- Job: stiffen the rear beam of a spraying robot's frame where an arm with the tank and boom hangs under it.
- The beam is a folded mild-steel channel, 149 mm high, 4 mm thick, with inside bends of 5 mm. Its flanges end 45 mm from the web's outer face.
- A 10 mm pad lies on the lower flange, from 9 mm off the web's outer face to the flange's tip. Two M10 bolts go through it, 56 mm apart and 29 mm from that face. Their tips stand 6 mm above the pad.
- Load: the bolts pull down with 1.8 kN together, and about twice that on bumps.
- The frame is welded, coated afterwards, and used outdoors.
- 40 a year.

The bolts pull 27 mm away from the middle of the web. On a bump that is 3.6 kN × 27 mm = 97 N m, which a 4 mm flange alone would take in its bend. An upright plate between the two bolts carries it to the web and the upper flange instead.

It is 4 mm S235, like the beam, so it welds without fuss. Laser cutting gives the whole shape, with no fold. The plate is 131 mm high, which fills the space from the pad to the upper flange. It is 38 mm wide and stops 3 mm short of the flange tips. At that width the 97 N m give about 100 MPa.

The upper corner at the web is rounded by 7 mm to clear the beam's 5 mm bend. The lower one stays square, because the pad already lifts it above the other bend.

The part in OpenSCAD (millimetres):

```openscad
// Beam rib. Stands on a bolt pad, against the web on x = 0 and under the upper flange.

$fn = 96;

FRAME_TOP = 1090;
TOP_T = 5;
BEAM_LOW = 936;
BEAM_TOP = FRAME_TOP - TOP_T;
BEAM_H = BEAM_TOP - BEAM_LOW;
BEAM_T = 4;
BEAM_R = 5;
BEAM_FLANGE = 45;
BOLT_PAD = [90, BEAM_FLANGE - BEAM_T - BEAM_R, 10];
BEAM_RIB_T = 4;  // stiffen the lower flange where the arm's bolts pull

width = BEAM_FLANGE - BEAM_T - 3;
height = BEAM_H - 2 * BEAM_T - BOLT_PAD[2];

// A plate from the origin, with its upper corner on x = 0 rounded.
module outline(width, height, r) {
    hull() {
        square([width, height - r]);
        translate([r, 0]) square([width - r, height]);
        translate([r, height - r]) circle(r);
    }
}

module rib() {
    linear_extrude(BEAM_RIB_T, center = true)
        outline(width, height, BEAM_R + 2);
}

rib();
```
